A hand knob on top of the mower sets the cutting height, and this shaft turns the gear far below it. Zero is the shaft's lower end.

- Gear: plastic, pressed on from 0 to 15.
- Support: an 8.25 mm hole from 83 to 92.
- Seal: a rubber lip seal for an 8 mm shaft, from 108 to 115. The lid that carries it is lowered over the standing shaft.
- Knob: plastic, pushed on last, from 136 to 151.

The knob's pointer has to agree with the gear's click positions without adjustment. A hand gives up to 0.5 N m. Above the seal the shaft is in rain and grass. We build 60,000 mowers a year, with one shaft each.

Seal and support both want 8 mm, so 8 mm bright bar in 303 stainless steel can keep its own surface between the ends. It doesn't rust at the lip, and little turning is left to do on its 151 mm.

The top 15 mm is necked to 6 mm, so the knob's end passes the seal without touching it. A cone 3 mm long leads from there to the full diameter and opens the lip gently as the lid comes down.

Each end has one flat over 15 mm: 6.5 mm across for the gear and 5 mm for the knob. Both are milled facing the same way, and that sets the pointer to the clicks. A 5 mm round fits inside the smaller end, so 0.5 N m gives less than 20 or so MPa there. Chamfers of 0.6 mm start the plastic parts straight.

Smooth ends would hold the plastic parts over only 3 mm: beyond that the moulded holes widen with their draft, to 0.14 mm over the shaft. So each end has a straight knurl of 0.6 mm pitch, raised to 8.2 mm for the gear and 6.2 mm for the knob, which is 0.06 mm more than the holes at their widest. It is rolled before the flats are milled, and covers the middle 13 mm of each 15, so that the knurling wheel stays clear of the cone. At 6.2 mm the knob's end still passes the seal without touching it.

CAD program (CadQuery, mm):

```python
"""Dial shaft. z is the height above the ground: the shaft's lower end, zero in the brief, lies at 122."""

import math
import cadquery as cq

DIAL_SHAFT_D, DIAL_SHAFT_FLAT, DIAL_SHAFT_Z, DIAL_FLAT_L, DIAL_CHAMFER = 8, 6.5, (122, 273), 15, 0.6
KNURL_H, KNURL_PITCH, KNURL_END = 0.1, 0.6, 1  # straight knurls hold gear and knob where their holes widen; each seat stays plain for 1 mm at either end
KNOB_SEAT, KNOB_FLAT, DIAL_CONE = 6, 5, 3  # the knob's end passes the lid's seal without touching it, and a cone opens the lip


def knurl(d, z):
    """The ridges of a straight knurl, on a seat of diameter d that begins at z."""
    count = round(math.pi * d / KNURL_PITCH)
    corners = [(d / 2 + KNURL_H * (-1) ** k, math.pi * k / count) for k in range(2 * count)]
    return (
        cq.Workplane("XY", origin=(0, 0, z + KNURL_END))
        .polyline([(far * math.cos(a), far * math.sin(a)) for far, a in corners])
        .close()
        .extrude(DIAL_FLAT_L - 2 * KNURL_END)
    )


def flat(x, z):
    """The material beyond a flat at x, on a seat that begins at z."""
    return cq.Workplane("XY", origin=(x, 0, z)).box(5 - x, 10, DIAL_FLAT_L, centered=(False, True, False))


DIAL_NECK = DIAL_SHAFT_Z[1] - DIAL_FLAT_L
DIAL_TOP = [(KNOB_SEAT / 2 - DIAL_CHAMFER, DIAL_SHAFT_Z[1]), (KNOB_SEAT / 2, DIAL_SHAFT_Z[1] - DIAL_CHAMFER), (KNOB_SEAT / 2, DIAL_NECK), (DIAL_SHAFT_D / 2, DIAL_NECK - DIAL_CONE)]

(z0, z1), r = DIAL_SHAFT_Z, DIAL_SHAFT_D / 2
result = (
    cq.Workplane("XZ")
    .polyline([(0, z0), (r - DIAL_CHAMFER, z0), (r, z0 + DIAL_CHAMFER), *DIAL_TOP[::-1], (0, z1)])
    .close()
    .revolve(360, (0, 0), (0, 1))
    .union(knurl(DIAL_SHAFT_D, z0))
    .union(knurl(KNOB_SEAT, DIAL_NECK))
    .cut(flat(DIAL_SHAFT_FLAT - r, z0))
    .cut(flat(KNOB_FLAT - KNOB_SEAT / 2, DIAL_NECK))
)
```
